- The middle layer of a servo's case: it surrounds the motor and passes its heat to the air.
- Datum: centre of the lower end, z up, x toward the lead.
- Plastic layers below and above, 59.5 x 29 mm, lie 27 mm apart. Each has four dowels, 4.3 mm across and 1.3 high, at (±26.6, ±11.35), with 2.5 mm clamping screws through them. O-rings of 0.8 mm cord press on both ends, 1.25 mm inside the outline; at the corners they pass inside the screws, 2.75 mm from the screws' axes.
- Motor: upright at x = -13.9, 24.4 mm across for 25 mm of its length. It gives off 2.1 W without end. This part slides over it.
- Sensor at x = 15.5: 22 mm across in y.
- Lead grommet at the lower edge of the +x end: it needs an open notch 7 wide and 3 high, in a wall 2.45 thick.
- Outdoors, wet. 20,000 a year.

Heat decides the material, and a constant section decides the process: 6063 aluminium, extruded, sawn, faced to 27 mm and anodised. The motor's cradle is part of the section, so there is no joint between it and the outer wall.

An extruded bore is not accurate enough for a thin air gap, so the cradle is bored to 24.5 mm. That leaves 0.05 mm around the can. The cradle surrounds about 250 degrees of the circumference, some 1,340 mm². Through that much air the gap costs about 1.4 K/W, or 3 K at 2.1 W. The cradle's free wall is 1.2 mm thick, and its top edge is chamfered.

Seven grooves on each end, 0.7 mm deep, add about 7% to the outer surface and still leave 1.75 mm of wall. The screws run in 3.5 mm channels. Counterbores of 4.5 mm take the dowels loosely, because the motor already centres the sleeve. The notch is milled open at the lower edge, so the grommet slides in with its lead already threaded.

CAD program (CadQuery, mm):

```python
"""Sleeve."""

import math
import cadquery as cq

LENGTH = 59.5
WIDTH = 29
CORNER_R = 0.6
SLEEVE_H = 27
SCREW_INSET = 3.15
SCREW_GRID = LENGTH - 2 * SCREW_INSET, WIDTH - 2 * SCREW_INSET, 2, 2
DOWEL_D = 4.3
DOWEL_SEAT_H = 1.5
SLEEVE_DOWEL_PLAY = 0.2
SLEEVE_END, SLEEVE_SIDE, SLEEVE_CORNER, SLEEVE_R = 2.45, 1.7, 3.3, 1.5  # eight sides: how far inside the case's ends and sides, how far inside the screws' axes, and the corners' radius
MODULE_1, PINION_1_TEETH, WHEEL_2_TEETH = 0.4, 13, 56
MODULE_3, PINION_3_TEETH, OUTPUT_WHEEL_TEETH = 0.6, 12, 40
OUTPUT_X = 15.5
MIDDLE_X = OUTPUT_X - MODULE_3 * (PINION_3_TEETH + OUTPUT_WHEEL_TEETH) / 2
MOTOR_X = MIDDLE_X - MODULE_1 * (PINION_1_TEETH + WHEEL_2_TEETH) / 2  # two gear meshes back from the output's axis
FIN_COUNT, FIN_PITCH, FIN_GAP, FIN_DEPTH, FIN_R = 7, 2.5, 1.5, 0.7, 0.3
CHANNEL_D = 3.5
CRADLE_D, CRADLE_T, CRADLE_GAP, CRADLE_ROOT_R, CRADLE_CHAMFER = 24.5, 1.2, 20, 0.9, 0.4  # bored to a slip fit on the motor, whose heat it takes
NOTCH_W, NOTCH_H = 7, 3
LOW = True, True, False

motor_axis = cq.Workplane("XY", origin=(MOTOR_X, 0, 0))

# the eight-sided room
room = (
    cq.Workplane("XY")
    .rect(LENGTH - 2 * SLEEVE_END, WIDTH - 2 * SLEEVE_SIDE)
    .extrude(SLEEVE_H)
    .edges("|Z")
    .chamfer(2 * SCREW_INSET + SLEEVE_CORNER * math.sqrt(2) - SLEEVE_END - SLEEVE_SIDE)
    .edges("|Z")
    .fillet(SLEEVE_R)
)

# the gears' part of it, beyond the cradle
gear_room = (
    room.intersect(motor_axis.box(LENGTH, WIDTH, SLEEVE_H, centered=(False, True, False)))
    .cut(motor_axis.circle(CRADLE_D / 2 + CRADLE_T).extrude(SLEEVE_H))
    .edges("|Z")
    .edges("<X")
    .fillet(CRADLE_ROOT_R)
)

# the part behind the motor, open to the cradle's bore
motor_room = room.intersect(
    cq.Workplane("XY", origin=(MOTOR_X - LENGTH / 2, 0, 0)).box(LENGTH, CRADLE_GAP, SLEEVE_H, centered=LOW)
).union(motor_axis.circle(CRADLE_D / 2).extrude(SLEEVE_H))

# the outside, with its fins
sleeve = (
    cq.Workplane("XY")
    .rect(LENGTH, WIDTH)
    .extrude(SLEEVE_H)
    .edges("|Z")
    .fillet(CORNER_R)
    .cut(cq.Workplane("XY").rarray(LENGTH, FIN_PITCH, 2, FIN_COUNT).rect(2 * FIN_DEPTH, FIN_GAP).extrude(SLEEVE_H))
    .edges("|Z")
    .filter(lambda e: abs(e.Center().y) < FIN_COUNT * FIN_PITCH / 2)
    .fillet(FIN_R)
)

# the rooms and the screws' channels
sleeve = (
    sleeve.cut(gear_room)
    .cut(motor_room)
    .cut(cq.Workplane("XY").rarray(*SCREW_GRID).circle(CHANNEL_D / 2).extrude(SLEEVE_H))
)

# the cradle's chamfer
cone = cq.Solid.makeCone(
    CRADLE_D / 2 - CRADLE_CHAMFER,
    CRADLE_D / 2 + CRADLE_CHAMFER,
    2 * CRADLE_CHAMFER,
    pnt=cq.Vector(MOTOR_X, 0, SLEEVE_H - 2 * CRADLE_CHAMFER),
)
sleeve = sleeve.cut(cq.Workplane(obj=cone))

# the dowels' seats, at both ends
for z in (0, SLEEVE_H - DOWEL_SEAT_H):
    sleeve = sleeve.cut(
        cq.Workplane("XY", origin=(0, 0, z))
        .rarray(*SCREW_GRID)
        .circle((DOWEL_D + SLEEVE_DOWEL_PLAY) / 2)
        .extrude(DOWEL_SEAT_H)
    )

# the notch
sleeve = sleeve.cut(
    cq.Workplane("XY", origin=((LENGTH - SLEEVE_END) / 2, 0, 0)).box(2 * SLEEVE_END, NOTCH_W, NOTCH_H, centered=LOW)
)

result = sleeve
```
